We need the upper shell for a satellite receiver that rides on a quadcopter's mast in full sun. It must let radio signals through. Yearly quantity: 500.

The datum is the centre of the seam with the lower shell, which is 50 mm across. z is up, y to the rear, in mm.
- The circuit board's top is at z 0.2. Three 2.2 mm tapping screws come up through it on a radius of 17.5, at 25°, 155° and 270° from +x, and end at z 4.6. They hold both shells and the board together.
- An antenna, 25 square, reaches z 4.2 in the middle.
- A push-button's stem, 3.5 in diameter, stands at (0, 17) up to z 8.2. A finger must reach it.
- Light guides 2 thick fill the rim at ±x, from 22.3 outward.
- A cable with a 5 mm neck leaves through the seam at the rear.

Radio rules out metal, and full sun favours ASA, which weathers well. The shell is injection moulded with a 1.5 mm wall.

It is 9 mm high: a wide crown that blends into a rim of 7 mm radius. The crown clears the antenna's corners by more than 1.5 mm. At the button it is 7.4 mm high, so the stem stands 0.8 mm proud in its 4 mm hole.

Three bosses come down to the board and clamp it. They are 4.4 mm thick at the tip and widen slightly upward, so that they leave the mould. Their pilot holes, 1.7 mm wide, end at z 5.4. That is beyond the screw's point and still about 1.8 mm below the outer surface.

The rim has two notches, 2.2 mm wide, for the light guides, and half of a 5 mm round opening for the cable. The lower shell has the other half, so the cable is laid in before closing.

CAD program (CadQuery, mm):

```python
"""Puck dome."""

import math
import cadquery as cq

TAPPING_PILOT = 1.7
PUCK_D, PUCK_DOME, PUCK_WALL = 50, 9, 1.5
PUCK_RIM_R = 7
LAMP_X = 22.3
LAMP_W = 2
BUTTON_Y = 17
BUTTON_D = 4
RELIEF_NECK = 5
PUCK_BOARD_Z = -0.8
PUCK_BOARD_T = 1
PUCK_SCREW_R = 17.5
PUCK_SCREW_ANGLES = (25, 155, 270)
PUCK_BOSS_D = 4.4
PUCK_SCREWS = [(PUCK_SCREW_R * math.cos(math.radians(a)), PUCK_SCREW_R * math.sin(math.radians(a))) for a in PUCK_SCREW_ANGLES]


def puck_section(inset=0):
    """Half the section of the dome, a rim that blends into a wide crown; less a wall of that thickness."""
    r = PUCK_D / 2
    crown_r = ((r - PUCK_RIM_R) ** 2 + PUCK_DOME ** 2 - PUCK_RIM_R ** 2) / (2 * (PUCK_DOME - PUCK_RIM_R))
    blend = math.atan2(crown_r - PUCK_DOME, r - PUCK_RIM_R)

    def rim(angle):
        return (r - PUCK_RIM_R + (PUCK_RIM_R - inset) * math.cos(angle), (PUCK_RIM_R - inset) * math.sin(angle))

    return (
        cq.Workplane("XZ")
        .moveTo(*rim(0))
        .threePointArc(rim(blend / 2), rim(blend))
        .tangentArcPoint((0, PUCK_DOME - inset), relative=False)
        .lineTo(0, 0)
        .close()
    )


def puck_body(inset=0):
    return puck_section(inset).revolve(360, (0, 0), (0, 1))


def puck_openings():
    """The notches in the seam: two for the light guides, one for the cable."""
    lamps = (
        cq.Workplane("XY")
        .pushPoints([(LAMP_X + 3, 0), (-LAMP_X - 3, 0)])
        .box(6, LAMP_W + 0.2, 2 * PUCK_DOME)
    )
    cable = cq.Workplane("XZ", origin=(0, PUCK_D / 2, 0)).circle(RELIEF_NECK / 2).extrude(3, both=True)
    return lamps.union(cable)


def boss_roots(shell, low, high):
    """The edges, between two heights, where the bosses' tapered sides meet the wall."""
    return shell.faces("%CONE").edges("not %LINE").filter(lambda e: low <= e.Center().z <= high)


board_top = PUCK_BOARD_Z + PUCK_BOARD_T
cone = cq.Solid.makeCone(PUCK_BOSS_D / 2, PUCK_BOSS_D / 2 + 0.12, PUCK_DOME)
posts = (
    cq.Workplane("XY", origin=(0, 0, board_top))
    .pushPoints(PUCK_SCREWS)
    .eachpoint(lambda loc: cone.moved(loc), useLocalCoordinates=True)
)
bosses = puck_body(PUCK_WALL / 2).intersect(posts)
room = puck_body(PUCK_WALL)

dome = puck_body().cut(room).union(bosses)
dome = boss_roots(dome, board_top + 1, PUCK_DOME).fillet(PUCK_WALL / 3)
pilots = (
    cq.Workplane("XY", origin=(0, 0, board_top))
    .pushPoints(PUCK_SCREWS)
    .circle(TAPPING_PILOT / 2)
    .extrude(5.2)
)
button = cq.Workplane("XY").center(0, BUTTON_Y).circle(BUTTON_D / 2).extrude(PUCK_DOME)

result = dome.cut(pilots).cut(button).cut(puck_openings())
```
